Please design the cover that closes the underside of a small servo and takes heat from its circuit board. We need 50,000 a year.

Datum: the case's lower face; x runs from its middle toward the lead.
- Case outline: 40.4 × 20 mm, ends R50, corners R1.8. Its cavity is 18 mm wide, with a round end centred at x = 10.1.
- Four M2 × 6 screws on 35 × 16.2 mm, heads 3.6 mm across and 1.9 mm high.
- A 0.5 mm gasket must end at 0.4 mm. Its opening is 18.3 mm wide and widens toward the screws.
- Board: 15.4 mm wide, round ends centred at x = ±10.1, underside 2.6 mm down. A 1 mm heat pad behind it must be squeezed to 0.8 mm.
- Motor at x = −10.45: 17.4 mm can ends 1.6 mm down, 5 mm boss 2.9 mm down.
- Lead grommet at the +x end, 7 mm wide inside.

It meets wet grit, and it shows in photographs.

The cover must seal, locate, conduct heat and look good. Milled aluminium 6061-T6, anodised, does all four and needs no draft on the locating faces.

The cover is 3.7 mm high at the rim. A land 0.4 mm higher meets the case metal to metal, so the gasket's squeeze does not depend on screw torque. Two arcs of lip enter the cavity's round end with 0.05 mm of play each side. Land and lip are both left open for 9.4 mm across the middle, which clears the grommet.

The tray is 16.2 mm wide, 0.4 mm clear of the board each side. Its floor is 0.7 mm thick, which puts it 0.8 mm behind the board, as the pad needs. A 17.8 mm round step clears the motor can.

Corner recesses 1.7 mm deep take all but the top 0.2 mm of the screw heads, which stands proud of the outer face, and leave 2 mm of metal under them. A 30° chamfer, 1.9 × 1.1 mm, runs round the outer face.

The model, in CadQuery:

```python
"""Bottom cover. Origin in the middle of its outer face."""

import math
import cadquery as cq

LENGTH, WIDTH = 40.4, 20
CROWN_R, CORNER_R = 50, 1.8  # the ends are arcs
EDGE_W, EDGE_H = 1.9, 1.1  # 30 degree chamfer round the outer face
BOTTOM_H = 3.7
SEAM = 0.4
SCREW_X, SCREW_Y = 35, 16.2
RECESS_R, RECESS_DEPTH = 2, 1.7
M1_6 = 1.6
M2 = 2
CLEAR = {M1_6: 1.8, M2: 2.2}
LEAD_IN = 0.3


def stage(module, pinion, wheel):
    """Module and teeth of each gear."""
    return (module, pinion), (module, wheel)


def centres(pinion, wheel):
    module, teeth = pinion
    return module * (teeth + wheel[1]) / 2


PINION_M, WHEEL_A = stage(0.3, 12, 52)
PINION_C, WHEEL_OUT = stage(0.5, 10, 33)
OUTPUT_X = 9.9
CENTRE_X = OUTPUT_X - centres(PINION_C, WHEEL_OUT)
MOTOR_X = CENTRE_X - centres(PINION_M, WHEEL_A)
MOTOR_L = 20.8
TAB_SEAT_H = 0.2
BOARD_T = 0.8
PAD_GAP = 0.8
ENDS = 20.2  # between the centres of the round ends of rooms and registers
REGISTER_W = 18.3
CAVITY_W = 18
CAVITY_DEPTH = 19.2
TRAY_W, TRAY_MOTOR_D, TRAY_MOTOR_Z = 16.2, 17.8, 2.3
LIP_H, LIP_X, LIP_PLAY = 1.4, 9, 0.1
LAND_ANGLE, LAND_R, LAND_X = 50, 1.5, -15.5  # the bottom cover's land reaches out toward each screw
SEAT_W = 9.4
MIDDLE_Z = BOTTOM_H + SEAM
MOTOR_Z = MIDDLE_Z + CAVITY_DEPTH
BOARD_Z = MOTOR_Z - MOTOR_L - TAB_SEAT_H - BOARD_T
FLOOR_T = BOARD_Z - PAD_GAP
CORNERS = [(x * SCREW_X / 2, y * SCREW_Y / 2) for x, y in ((1, 1), (-1, 1), (-1, -1), (1, -1))]


def level(z):
    return cq.Workplane("XY", origin=(0, 0, z))


def crowned():
    """The case's outer end: straight sides, crowned ends, chamfered round the outer face."""
    y = WIDTH / 2
    sides = (
        cq.Workplane("YZ")
        .polyline([(EDGE_W - y, 0), (y - EDGE_W, 0), (y, EDGE_H), (y, BOTTOM_H), (-y, BOTTOM_H), (-y, EDGE_H)])
        .close()
        .extrude(LENGTH, both=True)
    )
    crown = (
        cq.Workplane("XZ", origin=(LENGTH / 2 - CROWN_R, 0, 0))
        .polyline([(0, 0), (EDGE_W - CROWN_R, 0), (-CROWN_R, EDGE_H), (-CROWN_R, BOTTOM_H), (0, BOTTOM_H)])
        .close()
        .revolve(360, (0, 0), (0, 1))
    )
    return sides.intersect(crown).intersect(crown.rotate((0, 0, 0), (0, 0, 1), 180))


def oval(width, z, height):
    """A round-ended room on the long centre line."""
    return level(z).slot2D(ENDS + width, width).extrude(height)


def opening(width, z, height):
    """The gasket's opening: the register's oval, filled out by tangents beside each screw."""
    r, angle = width / 2, math.radians(LAND_ANGLE)
    corner, apex = ENDS / 2 + r * math.tan(angle / 2), ENDS / 2 + r / math.sin(angle)
    return (
        level(z)
        .polyline([(corner, -r), (apex, 0), (corner, r), (-corner, r), (-apex, 0), (-corner, -r)])
        .close()
        .extrude(height)
        .edges("|Z").edges(">Y or <Y").fillet(LAND_R)
        .edges("|Z").edges(">X or <X").fillet(r)
    )


def corner_recesses():
    """Room for the screw heads, open to the side and the end."""
    return (
        cq.Workplane("XY")
        .rarray(SCREW_X + 2 * RECESS_R, SCREW_Y + 2 * RECESS_R, 2, 2)
        .rect(4 * RECESS_R, 4 * RECESS_R)
        .extrude(RECESS_DEPTH)
        .edges("|Z")
        .fillet(RECESS_R)
    )


def beside_seat(x0):
    """Space above the cover from x0 on, at both sides of the seat."""
    seat = level(BOTTOM_H).box(3 * LENGTH, SEAT_W, 3 * LIP_H)
    return (
        cq.Workplane("XY", origin=(x0, 0, BOTTOM_H))
        .box(LENGTH, WIDTH, LIP_H, centered=(False, True, False))
        .cut(seat)
    )


cover = crowned().cut(corner_recesses())
cover = cover.edges("|Z").edges(">Z").fillet(CORNER_R)

# Land that stops the cover on the middle case and sets the gasket's squeeze
land = opening(REGISTER_W - LIP_PLAY, BOTTOM_H, SEAM).intersect(beside_seat(LAND_X))
cover = cover.union(land)

# Lip that locates it in the middle case, open for the grommet
lip = oval(CAVITY_W - LIP_PLAY, BOTTOM_H, LIP_H).intersect(beside_seat(LIP_X))
cover = cover.union(lip)

# Tray for the board, and room for the motor's end
cover = cover.cut(oval(TRAY_W, FLOOR_T, BOTTOM_H + LIP_H))
cover = (
    cover.edges(">Z")
    .edges("not |Y")
    .filter(lambda edge: abs(edge.Center().y) > SEAT_W / 2 + 0.1)
    .chamfer(LEAD_IN)
)
cover = cover.cut(level(TRAY_MOTOR_Z).center(MOTOR_X, 0).circle(TRAY_MOTOR_D / 2).extrude(BOTTOM_H))
cover = cover.cut(cq.Workplane("XY").pushPoints(CORNERS).circle(CLEAR[M2] / 2).extrude(BOTTOM_H + LIP_H))

result = cover
```
